A tilting camera head on a patrol robot needs its top. The datum is the tilt axis at mid-width: x across, y backward, z up, in mm; the two sides are alike.
- The front edge runs through (±131, −107, 137) and (±218, −107, 55). The aluminium front panel meets it only from (±147, −107, 122) outward and down; between these points a plastic bezel stands 2.5 mm below the roof, and a bead of polyurethane sealant fills the gap.
- The rear frame's edge runs through (±154, 122, 137) and (±240, 109, 55).
- Side panels of 1.5 mm aluminium join at the lower edges, z 55.
- A sun hood is bonded on top with two strips of tape, 25 × 150, centred at x ±100, so the top must be flat there.
- A stepper motor tilts the head, so weight above the axis counts.
- It must keep rain out for years.
- 40 a year.

The given edges make a level top with a slope of about 43° on each side. Folding all three from one sheet leaves no seam where rain lands; welds are needed only round the rim. Over the bezel the rim isn't welded: there the bead of sealant, poured after coating, keeps the rain out.

The sheet is 5052-H32, 1.5 mm thick, the same as the sides that it is welded to. The blank is about 0.118 m², so it weighs 0.118 × 1.5 × 2.7 = 0.48 kg. At 2 mm it would be 0.64 kg, carried over 100 mm above the tilt axis for no gain.

The top widens from 262 mm in front to 308 mm behind, so the two bend lines aren't parallel, and each is set on the press brake by itself. Their inner radius is 3 mm. No hole is cut in the roof: the hood's tape needs none. Powder coating follows welding.

The part in build123d (millimetres):

```python
"""Head roof. Here the tilt axis lies at y 0, z 148."""

import math
from build123d import *

X, Y, Z = Vector(1, 0, 0), Vector(0, 1, 0), Vector(0, 0, 1)
HEAD_SKIN, FACE_Y, HEAD_BOTTOM, HEAD_TOP, HEAD_TAPER = 1.5, -107, 105, 285, 0.1
HEAD_LOW_X = 186
HEAD_WIDE = (218, 203)
HEAD_TOP_X = 131
HEAD_BACK = (93, 122)


def through(a, b, c, out):
    """The plane through three points, facing the side of out."""
    n = (Vector(b) - Vector(a)).cross(Vector(c) - Vector(a)).normalized()
    return Plane(a, z_dir=n if n.dot(Vector(out)) > 0 else -n)


def across(a, b, out):
    """The plane that runs across the robot through two points."""
    return through(a, b, Vector(a) + X, out)


def level(z, way=1):
    return Plane((0, 0, z), x_dir=X, z_dir=Z * way)


def station(y, way=1):
    return Plane((0, y, 0), x_dir=X, z_dir=Y * way)


def other(item):
    """A point or plane on the robot's other side."""
    if isinstance(item, Plane):
        return Plane(other(item.origin), z_dir=other(item.z_dir))
    v = Vector(item)
    return Vector(-v.X, v.Y, v.Z)


def meet(p, q, r):
    a, b, c = p.z_dir, q.z_dir, r.z_dir
    return (b.cross(c) * a.dot(p.origin) + c.cross(a) * b.dot(q.origin) + a.cross(b) * c.dot(r.origin)) / a.dot(b.cross(c))


def bounded(plane, *sides):
    """The corners where successive sides meet on a plane."""
    return [meet(plane, a, b) for a, b in zip(sides, sides[1:])]


def both(half):
    """A whole outline from its left half."""
    return [*half, *(other(p) for p in reversed(half))]


def outline(points, radii=0):
    """A flat face through corners, each rounded by its radius."""
    points = [Vector(p) for p in points]
    radii = radii if isinstance(radii, (list, tuple)) else [radii] * len(points)
    turns = []
    for k, (p, r) in enumerate(zip(points, radii)):
        a, b = (points[k - 1] - p).normalized(), (points[(k + 1) % len(points)] - p).normalized()
        half = math.radians(a.get_angle(b)) / 2
        turns.append((p + a * (r / math.tan(half)), p + (a + b).normalized() * (r / math.sin(half) - r), p + b * (r / math.tan(half))) if r else (p,))
    edges = []
    for turn, after in zip(turns, turns[1:] + turns[:1]):
        edges += [Edge.make_three_point_arc(*turn)] * (len(turn) > 1) if len(turn) > 1 else []
        if (turn[-1] - after[0]).length > 1e-6:
            edges.append(Edge.make_line(turn[-1], after[0]))
    return Face(Wire(edges))


def fold(thick, radius, *facets):
    """A folded sheet. Each facet is (plane, corners[, corner radii]) and grows outward by thick; one that shares an edge with an earlier one is bent from it."""
    faces, bends = [outline(*f[1:]) for f in facets], []

    def edges(points):
        points = [Vector(p) for p in points]
        return list(zip(points, points[1:] + points[:1]))

    def inward(k, start, way):
        plane, points = facets[k][:2]
        area = sum((a.cross(b).dot(plane.z_dir) for a, b in edges(points)))
        return plane.z_dir.cross(way) * math.copysign(1, area)

    def span(k, start, way, into, depth, middle):
        cuts = sorted(((a + (b - a) * ((depth - u) / (v - u)) - start).dot(way) for a, b in edges(facets[k][1]) for u, v in [((a - start).dot(into), (b - start).dot(into))] if (u < depth) != (v < depth)))
        return next(pair for pair in zip(cuts[::2], cuts[1::2]) if pair[0] < middle < pair[1])

    for child in range(1, len(facets)):
        parent, (a, b), (c, d) = next((k, mine, theirs) for k in range(child) for mine in edges(facets[child][1]) for theirs in edges(facets[k][1])
                                      if all((p - theirs[0]).cross((theirs[1] - theirs[0]).normalized()).length < 1e-4 for p in mine)
                                      and 0 < ((mine[0] + mine[1]) / 2 - theirs[0]).dot(theirs[1] - theirs[0]) < (theirs[1] - theirs[0]).length ** 2)
        way, normal = (b - a).normalized(), facets[parent][0].z_dir
        into = {child: inward(child, a, way), parent: inward(parent, c, (d - c).normalized())}
        angle = normal.get_angle(facets[child][0].z_dir)
        convex = into[child].dot(normal) < 0
        back = (radius if convex else radius + thick) * math.tan(math.radians(angle) / 2)
        spans = [span(k, a, way, into[k], back, (b - a).length / 2) for k in into]
        low, high = max(s[0] for s in spans), min(s[1] for s in spans)
        for k, ends in ((child, (0, (b - a).length)), (parent, sorted((p - a).dot(way) for p in (c, d)))):
            patch = lambda s0, s1, deep: outline([a + way * s + into[k] * w for s, w in ((s0, -0.01), (s1, -0.01), (s1, deep), (s0, deep))])
            goes_on = [ends[0] < min(low, 0) - 2 * thick, ends[1] > max(high, (b - a).length) + 2 * thick]
            cuts = [patch(low if goes_on[0] else ends[0] - 4 * back, high if goes_on[1] else ends[1] + 4 * back, back)]
            cuts += [patch(s, s + thick, back + thick) for s, needed in zip((low - thick, high), goes_on) if needed]  # bend reliefs
            faces[k] = max(faces[k].cut(*cuts).faces(), key=lambda f: f.area)
        edge = a + into[parent] * back
        axis = Axis(edge + normal * (-radius if convex else radius + thick), normal.cross(into[parent]) * (-1 if convex else 1))
        bends.append(Solid.revolve(outline([edge + way * s + normal * w for s, w in ((low, 0), (high, 0), (high, thick), (low, thick))]), angle, axis))
    flats = [Solid.extrude(face, f[0].z_dir * thick) for face, f in zip(faces, facets)]
    return flats[0].fuse(*flats[1:], *bends, tol=1e-5).clean()


def two_sides(facet):
    return facet, (other(facet[0]), [other(p) for p in facet[1]], *facet[2:])


def tapered(x, z):
    return Vector(x + 100 * HEAD_TAPER, FACE_Y + 100, z)


FACE = station(FACE_Y, -1)
HEAD_ROOF = level(HEAD_TOP)
HEAD_LOWER = through((HEAD_LOW_X, FACE_Y, HEAD_BOTTOM), (HEAD_WIDE[0], FACE_Y, HEAD_WIDE[1]), tapered(*HEAD_WIDE), X)
HEAD_UPPER = through((HEAD_TOP_X, FACE_Y, HEAD_TOP), (HEAD_WIDE[0], FACE_Y, HEAD_WIDE[1]), tapered(*HEAD_WIDE), X)
HEAD_REAR = across((0, HEAD_BACK[0], HEAD_BOTTOM), (0, HEAD_BACK[1], HEAD_TOP), Y)

slope = bounded(HEAD_UPPER, HEAD_ROOF, FACE, HEAD_LOWER, HEAD_REAR, HEAD_ROOF)
with BuildPart() as roof:
    add(fold(HEAD_SKIN, 3, (HEAD_ROOF, both([slope[0], slope[-1]])), *two_sides((HEAD_UPPER, slope))))

result = roof.part
```
